- One of two blades that form both shutter and aperture in a small camera lens. The pair lies mirrored about the x axis.
- Datum, mm: centre of the light opening, which is 7 across.
- Pivot post: 1.2 across at (−9.5, 2.6).
- Drive: one 1 mm pin moves both blades. It swings on a radius of 2.6 about (−9.5, −2.6), from 107.5° to 72.5°.
- Both blades share a gap 0.5 high.
- Room: inside a 27 mm circle, clear of spacers 2.8 across at (−7.2, 9.4), (10.3, −3) and (−9.6, −7.6), and of a 1.2 rod at (3.2, 10.8).
- Closed: no light. Open: the full 7 mm.
- Fast, light movement, no oil, no glare.
- 400,000 a year, two per camera.

Two blades must cross in 0.5 mm, so each is 0.15 mm thick. Stainless steel stays flat at that thickness; it is stamped, tumbled and blackened against glare. The outline is flat and has no handed features, so the second blade is the same stamping turned over.

The pin swings between the two pivots. Seen from the blade's post it sweeps 32°, and its distance changes from 2.6 to 2.8 mm. It therefore runs in a slot 1.15 mm wide, which is open at the blade's edge.

Closed, the blade reaches 1.1 mm past the centre line, so the pair overlaps by 2.2 mm. After 32° that same edge stands 3.55 mm from the centre, just outside the 3.5 mm radius of the opening. More overlap would cut into the light.

The pivot hole is 1.32 mm, loose enough on its 1.2 mm post to run dry.

CAD program (FreeCAD, mm):

```python
"""Blade."""

import math
import FreeCAD as App
import Part
from FreeCAD import Vector

BLADE_PIVOT = (-9.5, 2.6)
BLADE_TURN = 35
BLADE_T = 0.15
BLADE_OUTLINE = [(4.4, -1.1), (4.4, 3), (2.5, 4.5), (-10.6, 4.4), (-11.5, 2.6), (-12.2, -0.9), (-9.2, -1.5), (-7.5, -1.1)]


def polar(r, angle, about=(0, 0)):
    return about[0] + r * math.cos(math.radians(angle)), about[1] + r * math.sin(math.radians(angle))


def slot(length, width, height):
    x, r = (length - width) / 2, width / 2
    wire = Part.Wire([
        Part.LineSegment(Vector(-x, -r, 0), Vector(x, -r, 0)).toShape(),
        Part.Arc(Vector(x, -r, 0), Vector(x + r, 0, 0), Vector(x, r, 0)).toShape(),
        Part.LineSegment(Vector(x, r, 0), Vector(-x, r, 0)).toShape(),
        Part.Arc(Vector(-x, r, 0), Vector(-x - r, 0, 0), Vector(-x, -r, 0)).toShape(),
    ])
    return Part.Face(wire).extrude(Vector(0, 0, height))


points = [Vector(x, y, 0) for x, y in BLADE_OUTLINE]
blade = Part.Face(Part.makePolygon(points + points[:1])).extrude(Vector(0, 0, BLADE_T))

pivot_hole = Part.makeCylinder(0.66, BLADE_T, Vector(*BLADE_PIVOT, 0))

pin_slot = slot(2.6 + 1.15, 1.15, BLADE_T)
pin_slot.Placement = App.Placement(
    Vector(*polar(BLADE_PIVOT[1] + 1.1, -90 - BLADE_TURN / 2, BLADE_PIVOT), 0),
    App.Rotation(Vector(0, 0, 1), 90 - BLADE_TURN / 2),
)

blade = blade.cut(pivot_hole).cut(pin_slot)

result = blade
Part.show(result)
```
